This screw clamps an electrician's wire in a brass terminal. The wire lies in a round bore of 7.2 mm, and the screw comes in at right angles through a 7 mm thread of 0.75 mm pitch. It must grip anything from a flexible 4 AWG bundle that fills the bore down to a single 18 AWG wire, about 1 mm thick, with no strand slipping past.

Distances from the bore's axis: the brass ends 10 mm in front, and a plastic stop is 15.8 mm in front. Backed out to the stop, the screw must leave the bore clear. Run fully home, it must be below the brass's front face, because the two are slid into the housing together. The housing's hole in front is 7.4 mm wide.

It is tightened to 2.3 N·m with a flat screwdriver. 120,000 a year.

A flat end would jam on the sides of the round bore with 2.8 mm still open, and the 18 AWG wire would stay loose. So the end is a ball of 7 mm diameter, nearly the bore's own shape, which closes on the bore's far wall.

The length follows from the two end positions. Backed out to the stop at 15.8 mm, a 12 mm screw has its tip 3.8 mm from the axis, just clear of the bore's 3.6 mm radius. Run home, its outer end is 8.4 mm from the axis, 1.6 mm inside the brass.

A head wouldn't pass the thread or the 7.4 mm hole, so there is none, only a slot 1.2 mm wide and 1.8 mm deep. The screw is cold headed from bolt steel, slotted, thread rolled, hardened and zinc plated. At 2.3 N·m it presses with about 2.3 / (0.18 × 0.007) = 1.8 kN.

The part in CadQuery (millimetres):

```python
"""Clamp screw. The origin is the centre of its slotted end, not the bore's axis; the ball end points to -Z."""

import cadquery as cq

DRIVE_W = 1.2
CLAMP_D = 7
CLAMP_L = 12
CLAMP_EDGE = 0.25
CLAMP_SLOT = 1.8
length = CLAMP_L

# Chamfered shank with a ball end
screw = (
    cq.Workplane("XZ")
    .lineTo(CLAMP_D / 2 - CLAMP_EDGE, 0)
    .lineTo(CLAMP_D / 2, -CLAMP_EDGE)
    .lineTo(CLAMP_D / 2, CLAMP_D / 2 - length)
    .tangentArcPoint((0, -length), relative=False)
    .close()
    .revolve(360, (0, 0), (0, 1))
)

# Screwdriver slot, run out past both sides
slot = cq.Workplane("XY").rect(2 * CLAMP_D, DRIVE_W).extrude(-CLAMP_SLOT)

result = screw.cut(slot)
```
